This shaft joins propeller, rotor bell and bearings in a quadcopter motor that turns at 31,000 rpm.

Heights are from the motor's mounting face.
- Bearings with 4 mm bores lie at 2.8 to 6.8 and 11.2 to 15.2 mm. Their inner rings are 5.6 mm outside. The rotor must lift out by hand.
- The bell, with a 5 mm bore, is pressed on at 16.7 to 19.9 mm.
- A propeller with a 5 mm bore and 7 mm hub sits on the bell, centred by its lowest 3 mm. A 6.1 mm high M5 nut clamps it.
- An M2.5 x 4 screw with a 0.5 mm washer closes the lower end; the washer must seat 0.8 mm below the lower bearing, to squeeze an O-ring of 1 mm cord between them.
- Load: 17 N upward, and side knocks at the propeller in crashes.
- Low mass. 4,000 a year.

Crashes bend the shaft hardest at the upper bearing, where it is only 4 mm thick. So it is solid there. The bore from the top, 2.5 mm wide, saves about 0.5 g but ends above the bell; the tapped hole from below ends under the upper bearing.

Stainless steel 420 can be hardened, so the journal resists both bending and wear. It is turned and threaded first, then hardened and ground. At 3.99 mm the journal slips through both bearings. Its corner under the step has a radius of 0.1 mm, because a grinding wheel can't make a sharp one, and a crash would start a crack in it. The chamfer in the bearing's bore, 0.15 mm, clears this radius.

A step 5.4 mm across and 0.3 mm high rests on the upper bearing's inner ring alone. The 6.5 mm collar above it therefore runs clear of the outer parts, and the nut clamps propeller and bell down on it. The bell's seat is 5.03 mm for a press fit; above it the shank is 5.0 mm and stays plain under the propeller's centring land, with M5 thread on the top 8.5 mm. The lower end is cut at 2.0 mm, where the washer seats.

The model, in build123d:

```python
"""Shaft."""

from build123d import *

HANGING = (Align.CENTER, Align.CENTER, Align.MAX)
MOTOR_H = 33
TUBE_TOP = 15.2
BEARING_BORE = 4
BEARING_W = 4
BEARING_Z = (2.8, TUBE_TOP - BEARING_W)
ORING_FITTED = 0.8
SHAFT_END = BEARING_Z[0] - ORING_FITTED
RING_Z = 6.4
RING_H = 10.3
BELL_Z = RING_Z + RING_H
SEAT_H = 3.2
SEAT_Z = BELL_Z + SEAT_H
STUD_D = 5
PRESS_D, JOURNAL_D = STUD_D + 0.03, BEARING_BORE - 0.01  # the journal slips through both bearings by hand
STEP_D, STEP_H, COLLAR_D = 5.4, 0.3, 6.5
CORNER_R = 0.1  # between journal and step; the 0.15 chamfer in the bearing's bore clears it
HOLLOW_D, HOLLOW_L = 2.5, 12
END_SCREW_D, END_TAP, END_DRILL = 2.5, 5, 7.5


def turned(profile):
    """The solid of a half section, given as (radius, height) corners."""
    with BuildPart() as body:
        with BuildSketch(Plane.XZ):
            with BuildLine():
                Polyline(*profile, close=True)
            make_face()
        revolve(axis=Axis.Z)
    return body.part


def drill_hole(d, depth):
    """A blind hole from z = 0 downward, with a 118 degree point."""
    return turned([(0, 0), (0, -depth - 0.3 * d), (d / 2, -depth), (d / 2, 0)])


end, journal, stud = SHAFT_END, JOURNAL_D / 2, STUD_D / 2
with BuildPart() as shaft:
    add(turned([(0, end), (journal - 0.2, end), (journal, end + 0.2), (journal, TUBE_TOP), (STEP_D / 2, TUBE_TOP), (STEP_D / 2, TUBE_TOP + STEP_H),
                (COLLAR_D / 2, TUBE_TOP + STEP_H), (COLLAR_D / 2, BELL_Z), (PRESS_D / 2, BELL_Z), (PRESS_D / 2, SEAT_Z - 0.3), (stud, SEAT_Z),
                (stud, MOTOR_H - 0.5), (stud - 0.5, MOTOR_H), (0, MOTOR_H)]))
    under_step = shaft.edges().filter_by(GeomType.CIRCLE).filter_by_position(Axis.Z, TUBE_TOP - 0.1, TUBE_TOP + 0.1)
    fillet(under_step.sort_by(SortBy.RADIUS)[0], CORNER_R)
    with Locations((0, 0, MOTOR_H)):
        add(drill_hole(HOLLOW_D, HOLLOW_L), mode=Mode.SUBTRACT)
    with Locations(Location((0, 0, end), (180, 0, 0))):
        add(drill_hole(2.05, END_DRILL), mode=Mode.SUBTRACT)
        Cylinder(END_SCREW_D / 2, END_TAP, align=HANGING, mode=Mode.SUBTRACT)  # M2.5

result = shaft.part
```
